We need the plate that holds a racing quadcopter's four arms from below and carries its nose. Datum: frame centre, x across, y toward the tail.

- Arms 12 mm wide lie on top, 38.5° from the x axis. M3 screws enter from above at (±27.4, ±21.8) and (±15.25, ±15.25).
- Standoffs hang below on M3 screws at (±13.5, −76.5) and (±18.5, −30.5).
- Other posts, 5 mm thick, pass behind at (±15.25, 28.5) and must not touch.
- Small boards hang on M2 screws at (±10, ±10).
- A camera cage up to 32.5 mm wide rises between y −67.5 and −35. Its side walls, at x ±14 to ±16, hook over the plate at the front with jaws 2.2 mm high and 3 mm deep. At the rear their lips reach 3.5 mm under it, and below they are keyed into a floor plate, 15 mm down.
- The camera's plug, 20 × 2 mm, passes behind the cage.

A hard landing pushes the nose up with 100 N. Keep it light; 2,000 a year.

The 2.2 mm jaws call for 2 mm sheet. The cage needs a 32.6 mm opening, so the nose can only hang on two prongs outside it. They taper from just over 5.3 mm at the roots to about 3 mm beside the heads. Such narrow members want a strong alloy, so I choose 7075-T6. Even so, they can't take the landing alone: 50 N on each head, 41 mm from the root, is 2,050 N mm on a section modulus of 5.3 × 2² / 6 = 3.53 mm³, or about 580 MPa, and 7075-T6 yields at about 500. The cage has to carry the load with them: its jaws hold the heads down, and its rear lips bring the lift into the plate behind the opening. The 100 N case still needs a test, with the cage and the floor plate fitted.

The plate is drilled, routed and anodised black. Each prong ends in a round head of 5 mm radius, which seats the nose standoff and gives the jaw a square rear face. Small drilled reliefs let the cage's square edges bear fully in the corners.

Four lobes follow the arms out to 40 mm from the centre, beyond the outer screws. The rear edge stops at y 25.5, half a millimetre short of the posts. A cross-shaped window between the M2 holes saves mass, and a notch 22 mm wide passes the plug.

The model, in CadQuery:

```python
"""Middle plate."""

from math import acos, atan2, cos, degrees, hypot, radians, sin
import cadquery as cq

PLATE_T = 2
PLAY = 0.05  # between two routed edges
SHEET_PLAY = 0.15  # beside a sheet's face
PINCH = 0.1  # the cage may be this much wider inside than the camera
KEY_W = PLATE_T + SHEET_PLAY + PLAY  # a slot or jaw that takes a plate
RELIEF_D, RELIEF_IN, RELIEF_LEAN = 1.2, 0.55, 30  # drilled in inside corners that take a square edge: how far from the corner, degrees off one side
LEAD_IN = 0.3
M3_CLEAR = 3.2
M2_CLEAR = 2.2
STACK = 30.5  # standard 30.5 x 30.5 M3 board pattern
SMALL_STACK = 20  # standard 20 x 20 M2 board pattern
ARM_ANGLE = 38.5  # from the cross axis
ARM_W = 12
CLAMP_AT = 35  # outer screw
LOBE_TO, LOBE_R = 40, 2.5
WAIST_X, WAIST_R = 20, 21.5
CLAMP_EDGE_Y = 25.5  # the plate's straight rear edge
BLEND_R = 3
NOSE_POST, FRONT_POST = (13.5, -76.5), (18.5, -30.5)
PRONG_R = 5
PRONG_ROOT = (22.5, -29.5)
PRONG_STOP = -67.5  # the rear face of each prong's head, which lies in a jaw of the cage
PLUG_NOTCH, PLUG_NOTCH_R = (22, 2.5), 2  # behind the camera, for its lead
CROSS_ALONG, CROSS_ACROSS, CROSS_Y, CROSS_R = (15, 36), (28, 15), 1, 2.5  # a window between the small stack's holes
CAMERA_W = 28  # standard 28 mm FPV camera: a case 26 high that reaches up to 9 behind its pivot tilts from 25 to 55 degrees
OPENING_X = (CAMERA_W + PINCH) / 2 + KEY_W + PLAY  # half the opening for the cage, with the cage's sheet at its thickest
CAGE_REAR = -35


def polar(start, length, angle):
    return (start[0] + length * cos(radians(angle)), start[1] + length * sin(radians(angle)))


def turned(point, angle):
    return polar(polar((0, 0), point[0], angle), point[1], angle + 90)


def both_sides(*points):
    return [(side * x, y) for x, y in points for side in (-1, 1)]


def square(pitch, y=0):
    return both_sides((pitch / 2, y - pitch / 2), (pitch / 2, y + pitch / 2))


def round_off(body, corners, radius):
    """Fillets the body's upright edge nearest to each point."""
    uprights = body.edges("|Z")
    edges = [uprights.edges(cq.selectors.NearestToPointSelector((*at, PLATE_T / 2))).val() for at in corners]
    return body.newObject(edges).fillet(radius)


def on_arm(along, across, end=1):
    """A point of the right rear arm (end = 1) or right front arm (end = -1), in the frame."""
    x, y = turned((along, across), ARM_ANGLE)
    return (x, end * y)


def relief(corner, *sides):
    """The relief of a square inside corner: sides are the directions of its two edges, the one that can spare more length first."""
    return polar(corner, RELIEF_IN, sides[0] + RELIEF_LEAN * sin(radians(sides[1] - sides[0])))


def tangent(centre, radius, toward, hand=1):
    """Where a line to the given point leaves a circle: counter-clockwise, or clockwise with hand = -1."""
    run = (toward[0] - centre[0], toward[1] - centre[1])
    return polar(centre, radius, degrees(atan2(run[1], run[0]) - hand * acos(radius / hypot(*run))))


def clamp_edge(end):
    """Where a clamp plate's straight end meets the arm's edge."""
    along = (CLAMP_EDGE_Y - on_arm(0, ARM_W / 2)[1]) / sin(radians(ARM_ANGLE))
    return on_arm(along, ARM_W / 2, end)


def lobe(end):
    """The two corners of a clamp lobe: toward the long axis, and toward the waist."""
    return [on_arm(LOBE_TO, ARM_W / 2, end), on_arm(LOBE_TO, -ARM_W / 2, end)]


OUTER_SCREWS = both_sides(on_arm(CLAMP_AT, 0, -1), on_arm(CLAMP_AT, 0))
INNER_SCREWS = square(STACK)
SHORT_POSTS = both_sides(NOSE_POST, FRONT_POST)
MIDDLE_SCREWS = OUTER_SCREWS + INNER_SCREWS + SHORT_POSTS
MIDDLE_RELIEFS = both_sides(relief((OPENING_X, PRONG_STOP), 180, 90), relief((OPENING_X, CAGE_REAR + PLAY), -90, 180))

rear, throat = clamp_edge(1), (NOSE_POST[0], NOSE_POST[1] + PRONG_R)

# The right half, from the cage's opening around the prong and the lobes to the rear edge
half = (
    cq.Workplane("XY")
    .moveTo(0, CAGE_REAR + PLAY)
    .lineTo(OPENING_X, CAGE_REAR + PLAY)
    .lineTo(OPENING_X, PRONG_STOP)
    .lineTo(NOSE_POST[0], PRONG_STOP)
    .lineTo(*throat)
    .threePointArc(polar(NOSE_POST, PRONG_R, 180), tangent(NOSE_POST, PRONG_R, PRONG_ROOT))
    .lineTo(*PRONG_ROOT)
    .lineTo(*lobe(-1)[0])
    .lineTo(*lobe(-1)[1])
    .lineTo(*lobe(1)[1])
    .lineTo(*lobe(1)[0])
    .lineTo(*rear)
    .lineTo(0, rear[1])
    .close()
    .extrude(PLATE_T)
)

# The hollow between the clamp lobes
waist = cq.Workplane("XY").moveTo(WAIST_X + WAIST_R, 0).circle(WAIST_R).extrude(PLATE_T)
half = half.cut(waist)
half = round_off(half, [*lobe(-1), *lobe(1)], LOBE_R)
half = round_off(half, [rear, PRONG_ROOT, throat], BLEND_R)

notch = (
    cq.Workplane("XY")
    .moveTo(0, CAGE_REAR)
    .rect(PLUG_NOTCH[0], 2 * PLUG_NOTCH[1])
    .extrude(PLATE_T)
    .edges("|Z")
    .fillet(PLUG_NOTCH_R)
)
window = (
    cq.Workplane("XY")
    .rect(*CROSS_ACROSS)
    .extrude(PLATE_T)
    .union(cq.Workplane("XY").moveTo(0, CROSS_Y).rect(*CROSS_ALONG).extrude(PLATE_T))
    .edges("|Z")
    .fillet(CROSS_R)
)
plate = half.mirror("YZ", union=True).cut(notch).cut(window)

# M3 clearance holes with a lead-in on the face that the screws come from
plate = (
    plate.faces(">Z")
    .workplane(origin=(0, 0, 0))
    .pushPoints(MIDDLE_SCREWS)
    .cskHole(M3_CLEAR, M3_CLEAR + 2 * LEAD_IN, 90)
    .pushPoints(square(SMALL_STACK))
    .hole(M2_CLEAR)
    .pushPoints(MIDDLE_RELIEFS)
    .hole(RELIEF_D)
)

result = plate
```
